This plate closes the open side of a motor carrier on a forearm orthosis and joins it to the block at the carrier's front. It goes on carriers without motors, but its drawing is also the base for the plates of carriers that hold three gearmotors. Take x from the carrier's elbow end and n from the plane of the motor axes. The carrier's side runs from n = −15.7 to 12.5 mm and has pilot holes for 2.2 mm screws at x = 29.5 and 57.5, the block at x = 87, all at n = 6.5 and −10. Motors would sit at x = 15.5, 43.5 and 71.5, each with a 7 mm boss 2.5 mm high and two M3 holes 17 mm apart along x, 5 mm deep, for screws 6 mm long. Each gives up to 0.34 N m. The block's ear stands at x = 90.2 and, where there are motors, pushes back with 216 N over about 25 mm of the plate's height. Twenty plates a year, for dry rooms.

Everything it meets lies in one plane, so a flat plate does the job: 90 by 28.2 mm, as high as the carrier's side and 0.2 mm short of the ear.

It is 2.5 mm thick. A motor's boss then ends flush with the outer face, and a 6 mm screw reaches 3.5 mm into a hole 5 mm deep. The torque puts 0.34 / 0.017 = 20 N on each motor screw, under 3 MPa on the edge of its hole. The ear's 216 N on the plate's end is 216 / (25 × 2.5) = 3.5 MPa.

The boss holes are 7.3 mm, chamfered on both faces so that a boss finds its way in. Motor screws get 3.4 mm holes and the six tapping screws 2.4 mm.

I print it solid in PETG, lying flat, so it needs no supports and all its holes come out round.

CAD program (build123d, mm):

```python
"""Motor plate."""

from build123d import *

LEAD_IN = 0.4
BOSS_D = 7
MOTOR_HOLES = 17
PITCH = 28
FIRST_MOTOR = 15.5
MOTOR_X = [FIRST_MOTOR + k * PITCH for k in range(3)]
DIVIDER_X = [x + PITCH / 2 for x in MOTOR_X[:2]]
CRADLE_R = 12.7
WALL_TOP = 12.5
FLOOR_T = 3
FLOOR_N = -CRADLE_R - FLOOR_T
PLATE_T, PLATE_L = 2.5, 90
PLATE_SCREW_N = (6.5, -10)
BLOCK_SCREW_X = 87
SMALL_CLEAR = 2.4
M3_CLEAR = 3.4

with BuildPart() as plate:
    with BuildSketch(Plane.XZ) as outline:
        with Locations((0, FLOOR_N)):
            Rectangle(PLATE_L, WALL_TOP - FLOOR_N, align=Align.MIN)
        fillet(outline.vertices(), 1)
        with Locations(*[(x, 0) for x in MOTOR_X]):
            Circle(BOSS_D / 2 + 0.15, mode=Mode.SUBTRACT)
            with GridLocations(MOTOR_HOLES, 0, 2, 1):
                Circle(M3_CLEAR / 2, mode=Mode.SUBTRACT)
        with Locations(*[(x, n) for x in (*DIVIDER_X, BLOCK_SCREW_X) for n in PLATE_SCREW_N]):
            Circle(SMALL_CLEAR / 2, mode=Mode.SUBTRACT)
    extrude(amount=PLATE_T / 2, both=True)
    chamfer([e for e in plate.edges().filter_by(GeomType.CIRCLE) if e.radius > BOSS_D / 2], LEAD_IN)

result = plate.part
```
